- Threaded ring that keeps a turntable in its housing, in the thigh part of a prosthetic leg. The wearer turns the table by hand when seated.
- Datum: the housing's floor, z = 0.
- Housing: M43 × 1 internal thread from z = 2 to 10, with a relief below it. Its rim is at z = 10, and nothing may stand above that.
- Turntable: a flange 38.44 mm in diameter from z = 0 to 6.5, then a 33.8 mm neck that passes up through the ring.
- On the flange lies a lined thrust washer, 34 × 37.5 × 0.5 mm, picked by thickness at assembly.
- End play must come out at about 0.03 mm without adjustment.
- Load: about 185 N m of tilting, which pulls one side of the ring up with some 6 kN at every step.
- Sweat and grease. 1,500 a year.

Between flange and thread there is room for only about 1.6 mm of wall, and one side of it carries 6 kN. I take tempered 42CrMo4 steel and nickel-plate it against sweat.

The end play comes from the ring's own depth. The ring is 10 mm high and is tightened down on the housing's floor. Its lip starts at 6.5 + 0.5 + 0.03 = 7.03 mm, so the ring itself needs no setting. But if flange, washer and lip are each out by only 0.01 mm, the whole 0.03 mm can be gone. The washer is therefore picked by thickness, 0.03 mm thinner than the measured gap between flange and lip. Lip face, bore and thread are cut in one chucking, which keeps the lip square to the thread.

The lip is 2.97 mm thick. Spread over half the circumference, 6 kN is about 105 N/mm. At 1.4 mm from the wall it bends the lip at 6 × 105 × 1.4 / 2.97² = 100 MPa on average, with perhaps twice that at the worst point. A 0.5 mm fillet eases the corner.

Six blind holes of 1.6 mm in the top face take a pin spanner, since nothing may project. Thread locker on the degreased thread keeps the steps and the turning from working the ring loose, which would let the leg come apart.

CAD program (build123d, mm):

```python
"""Rotator ring. It is tightened on the housing's floor, so that its own depth sets the end play of the turntable, with a washer picked by thickness."""

import math
from build123d import *

ROTATOR_TOP_Z = 53.5
ROTATOR_BORE = 38.5
ROTATOR_FLOOR_Z = 43.5
ROTATOR_THREAD = 43
ROTOR_NECK_D = 34
ROTOR_FLANGE_H = 6.5
RING_FILLET = 0.5
ROTOR_WASHER_T = 0.5
ROTOR_END_PLAY = 0.03
DOWN = (Align.CENTER, Align.CENTER, Align.MAX)


def sin(angle):
    return math.sin(math.radians(angle))


def cos(angle):
    return math.cos(math.radians(angle))


def facing(at, way):
    """A plane at a point of a face, looking out of that face."""
    return Plane(at, z_dir=way)


def outline(points, plane=Plane.XZ):
    """A closed sketch. A third number is the radius of the arc that leads to that point, negative if it turns left."""
    with BuildSketch(plane) as sketch:
        with BuildLine():
            for a, b in zip(points, [*points[1:], points[0]]):
                RadiusArc(a[:2], b[:2], b[2]) if len(b) == 3 else Line(a[:2], b)
        make_face()
    return sketch.sketch


def land(d, z0, z1, start=0.0, end=0.0):
    """Half-section points of one diameter from z0 to z1, with a chamfer at either end (negative in a bore)."""
    r, way = d / 2, math.copysign(1, z1 - z0)
    first = [(r - start, z0), (r, z0 + way * abs(start))] if start else [(r, z0)]
    last = [(r, z1 - way * abs(end)), (r - end, z1)] if end else [(r, z1)]
    return first + last


def drill(planes, *steps):
    """Sinks a stepped hole, (diameter, depth) for each step, into the part at each plane."""
    for d, depth in steps:
        with Locations(*planes):
            Cylinder(d / 2, depth, align=DOWN, mode=Mode.SUBTRACT)


RING_H, RING_LIP_Z, RING_HOLE = ROTATOR_TOP_Z - ROTATOR_FLOOR_Z, ROTOR_FLANGE_H + ROTOR_WASHER_T + ROTOR_END_PLAY, (1.6, 1.8)
RING_HOLES = [facing(((ROTOR_NECK_D + 3) / 2 * cos(turn), (ROTOR_NECK_D + 3) / 2 * sin(turn), RING_H), (0, 0, 1)) for turn in range(0, 360, 60)]

with BuildPart() as ring:
    revolve(outline([*land(ROTATOR_THREAD, 0, RING_H, 0.6), *land(ROTOR_NECK_D, RING_H, RING_LIP_Z), (ROTATOR_BORE / 2 - RING_FILLET, RING_LIP_Z),
                     (ROTATOR_BORE / 2, RING_LIP_Z - RING_FILLET, RING_FILLET), (ROTATOR_BORE / 2, 0)]), Axis.Z)
    drill(RING_HOLES, RING_HOLE)  # for a pin spanner

result = ring.part
```
